Two mirrors in the balance's light path are aimed by hand, with the lamp lit, and then locked. Each needs a support that can be turned about one M4 screw. Use the same part for both, 4,000 a year.

All distances are from the face that the support is screwed against. The mirrors are 24 mm square and 2 mm thick, and are cemented on. In one place the mirror's centre lies 16 mm from that face, and in the other 18 mm. In both, the screw's axis runs 7 mm behind the reflecting surface and parallel to it.

The screw comes through the seat and reaches 7 or 8 mm into the part. There is no load but the mirror's own weight. The mirror must not shift once it is set, and the adjuster has only finger room.

The reflecting surface is 7 mm from the screw's axis and the glass takes 2 mm of that, so the cementing face must lie 5 mm from the axis. A 10 mm square bar with a central hole gives exactly that on every side, and its flats are easy to grip and turn.

The length is 30 mm. A mirror centred at 16 mm covers 4 to 28 mm, and one centred at 18 mm covers 6 to 30 mm, so both have bar behind their full height.

I saw it from 6061 aluminium bar and tap one end M4, 10 mm deep, which leaves 2 mm beyond the longer screw. The end face is the only seat. Tightening the screw presses it flat, and friction then holds the angle. A folded bracket would be lighter, but nothing here asks for that.

The model, in CadQuery:

```python
"""Mirror post."""

import cadquery as cq

PITCH = {4: 0.7}

MIRROR_POST_W = 10
MIRROR_POST_L = 30

# M4 tapped hole, 10 deep, with its drill point
d, depth = 4, 10
r = d / 2
core, end = r - PITCH[d] / 2, depth + 3 * PITCH[d]
wall = [(r, 0), (r, depth), (core, depth), (core, end), (0, end + 0.6 * core)]
hole = (
    cq.Workplane("XZ")
    .polyline([(0, 0), *wall])
    .close()
    .revolve(360, (0, 0, 0), (0, 1, 0))
)

post = (
    cq.Workplane("XY")
    .box(MIRROR_POST_W, MIRROR_POST_W, MIRROR_POST_L, centered=(True, True, False))
    .cut(hole)
)

result = post
```
